A control console, 380 wide and 130 deep outside, stands on the flat top of a chassis. We need its bottom. Measure from the middle of the console's front edge, x across and y back.

The console's 1.9 mm sheet walls have 4.9 mm outer radii at the two front corners. Four M8 studs with 9 mm weld flanges rise from the chassis at x ±171, y 22 and 104.

Cables and a hose come up through rubber grommets whose heads are 46 across and stand 2.2 proud:
- cables at (-130, 45), (-78, 45), (-26, 45) and (-78, 97);
- the hose at (138, 50).

A wall inside, at x 0.5 to 2.4, keeps oil from the electrics and must stand on this part.

Someone may pull on the handhold, 814 mm up, with 200 N. That lifts two studs with about 1 kN each.

The pull on the studs decides the thickness. Each nut sits 17 mm from a side wall: 1 kN x 17 mm on a 40 mm strip of 4.76 mm plate is about 110 MPa, half of what S235 bears. So the floor is a laser-cut plate of that gauge, with the walls' outline and front radii, welded under them.

It must lie flat on the chassis, so every grommet head needs an opening. The four cable grommets are only 52 apart, and separate holes would leave thin webs. One window, 155 x 105 with 20 mm corners, takes them all. It ends at x -1, so the inner wall still has solid plate beneath it. The hose gets its own 52 mm hole, which leaves 12 mm of metal to the nearest stud hole.

The stud holes are 11 mm, to drop over the 9 mm weld flanges.

The part in build123d (millimetres):

```python
"""Console floor."""

from build123d import *

SIDES = (1, -1)  # left, right
T_SKIN = 1.9
T_BEAM = 4.76
TUB_REAR = 1245
CONSOLE_W = 380
CONSOLE_FRONT = 1115
CONSOLE_R = 3
CONSOLE_D = TUB_REAR - CONSOLE_FRONT
CONSOLE_STUDS = [(s * 171, y) for s in SIDES for y in (1137, 1219)]
GROMMETS = {"plus": (-130, 1160), "motors": (-78, 1160), "minus": (-26, 1160), "signals": (-78, 1212), "hose": (138, 1165)}
GROMMET_D = 46
FLOOR_WINDOW = (-156, -1, 1133, 1238)


def console_plan():
    """The console from above, from the middle of its front."""
    with BuildSketch() as plan:
        Rectangle(CONSOLE_W, CONSOLE_D, align=(Align.CENTER, Align.MIN))
        fillet(plan.vertices().group_by(Axis.Y)[0], CONSOLE_R + T_SKIN)
    return plan.sketch


x0, x1, y0, y1 = FLOOR_WINDOW
with BuildPart() as floor:
    extrude(console_plan(), amount=T_BEAM)
    with BuildSketch():
        with Locations(((x0 + x1) / 2, (y0 + y1) / 2 - CONSOLE_FRONT)):
            RectangleRounded(x1 - x0, y1 - y0, 20)
        with Locations(*[(x, y - CONSOLE_FRONT) for x, y in CONSOLE_STUDS]):
            Circle(5.5)
        with Locations((GROMMETS["hose"][0], GROMMETS["hose"][1] - CONSOLE_FRONT)):
            Circle(GROMMET_D / 2 + 3)
    extrude(amount=T_BEAM, mode=Mode.SUBTRACT)

result = floor.part
```
